- Holds a robot's gas-driven arm shut while people are near: a 20 mm lock pin passes through it into a sleeve on the frame.
- Datum: the pin's axis. The arm's leg, a 30 mm square tube, has its rear face 31 mm in front of it.
- A 6 mm packer is welded to the leg's side, from 35 to 57 mm in front of the pin and 70 mm long up the leg. The lug is welded to the packer's outer face.
- The frame's sleeve ends 1 mm inside that face; the lug must swing past it.
- The arm's shut position is set by trimming pads, so the hole will not line up exactly.
- Full gas pressure pulls with 23 kN, at 45° between "away from the pin toward the leg" and "up the leg".
- One a year.

The pull splits into about 16 kN straight and 16 kN across. The cross part bends the lug where the packer begins, 35 mm from the pin: 570 N m. I widen the root to 56 mm there; in 6 mm plate that gives 180 MPa of bending plus 49 MPa of tension, within S355. The lap's sideways offset adds to this, so the lug needs a proof pull.

Toward the pin it narrows to a round head 42 mm across. The hole is 22 mm, 2 mm over the pin, so the pin still enters after the pads are trimmed. Beside it 2 x 10 x 6 = 120 mm² remains, at about 190 MPa under the full 23 kN.

The lug laps 18 mm onto the packer, which leaves a 4 mm step for the end weld. It is flat, so it clears the sleeve by 1 mm. Laser cutting makes the outline and hole together, and tumbling breaks the edges.

CAD program (OpenSCAD, mm):

```openscad
// Lock lug. Reaches back from the left leg to the guard, where the lock pin holds the arm shut.

$fn = 96;

TUBE = 30;
TUBE_R = 4;
GUARD_H = 40;
CAP_T = 3;  // nose cap
PAD_T = 8;  // rest pad, which is trimmed until the blade lies on the floor
LUG_T = 6;
LUG_W = 42;
LUG_ROOT_W = 56;
LUG_HOLE = 22;
LUG_LAP = 18;
LOCK_DEPTH = TUBE + PAD_T + CAP_T + GUARD_H / 2;  // behind the front of the legs

eps = 0.01;

module outline() {
    root_y = LOCK_DEPTH - TUBE;
    end_y = root_y + TUBE_R + LUG_LAP;
    polygon([
        [LUG_W / 2, 0],
        [LUG_ROOT_W / 2, root_y],
        [LUG_ROOT_W / 2, end_y],
        [-LUG_ROOT_W / 2, end_y],
        [-LUG_ROOT_W / 2, root_y],
        [-LUG_W / 2, 0]
    ]);
    circle(d = LUG_W);
}

difference() {
    linear_extrude(LUG_T) outline();
    translate([0, 0, -eps]) cylinder(d = LUG_HOLE, h = LUG_T + 2 * eps);
}
```
